- Carries two push rods on the moving carriage of a powered knee brace.
- Datum: the middle of the carriage's bracket; distances run along the shaft, alike on both sides.
- Bracket: two bronze bushes, bore about 9.97 mm once pressed in, with their flange faces at 25.5 mm.
- Rod eyes: flat, 2.4 mm thick, 6.2 mm hole, centred at 29 mm. They need wide faces against them and must not work loose.
- Motion: rocks about 15° at each step.
- Load: up to 253 N in each rod, push or pull, when the drive stalls.
- Must go in from one side with the bracket in place.
- Indoor dust, some sweat, no regular oiling.
- 10 a year.

One plain turned shaft does this job. I use 303 stainless, which cuts freely and won't rust in the bushes.

The journal is 9.93 mm across, leaving 0.04 mm of play. It ends in shoulders 25.8 mm from the middle, so each side has 0.3 mm between the bush flange and whatever is clamped on the shoulder. The rods can be tightened hard while the shaft still turns.

Beyond the shoulders the ends are M6 and 17 mm long. Each takes a 2 mm washer, the rod's eye, a second washer and a locknut. The washers spread the clamping over the thin eye. As both ends are smaller than the journal, the shaft slides in from either side.

The rod's load acts 3.2 mm outside the shoulder. 253 N × 3.2 mm on a thread core of about 4.8 mm gives some 75 MPa, which 303 carries easily.

The model, in CadQuery:

```python
"""Pivot shaft."""

import cadquery as cq

BUSH_PLAY = 0.07
ROD_D = 6
ROD_Y = 29
PIN_D = 10
SHAFT_THREAD = 15
EYE_WASHER = (6.6, 22, 2)
ROD_FLAT = 0.4 * ROD_D
SHAFT_SHOULDER = ROD_Y - ROD_FLAT / 2 - EYE_WASHER[2]


def pivot_shaft_profile():
    radius, end = (PIN_D - BUSH_PLAY) / 2, SHAFT_SHOULDER + SHAFT_THREAD + EYE_WASHER[2]
    half = [(radius, SHAFT_SHOULDER - 0.3), (radius - 0.3, SHAFT_SHOULDER), (3, SHAFT_SHOULDER), (3, end - 0.7), (2.3, end), (0, end)]
    return [(r, -z) for r, z in half[::-1]] + half


profile = pivot_shaft_profile()

result = cq.Workplane("XZ").polyline(profile).close().revolve(360, (0, 0), (0, 1))
```
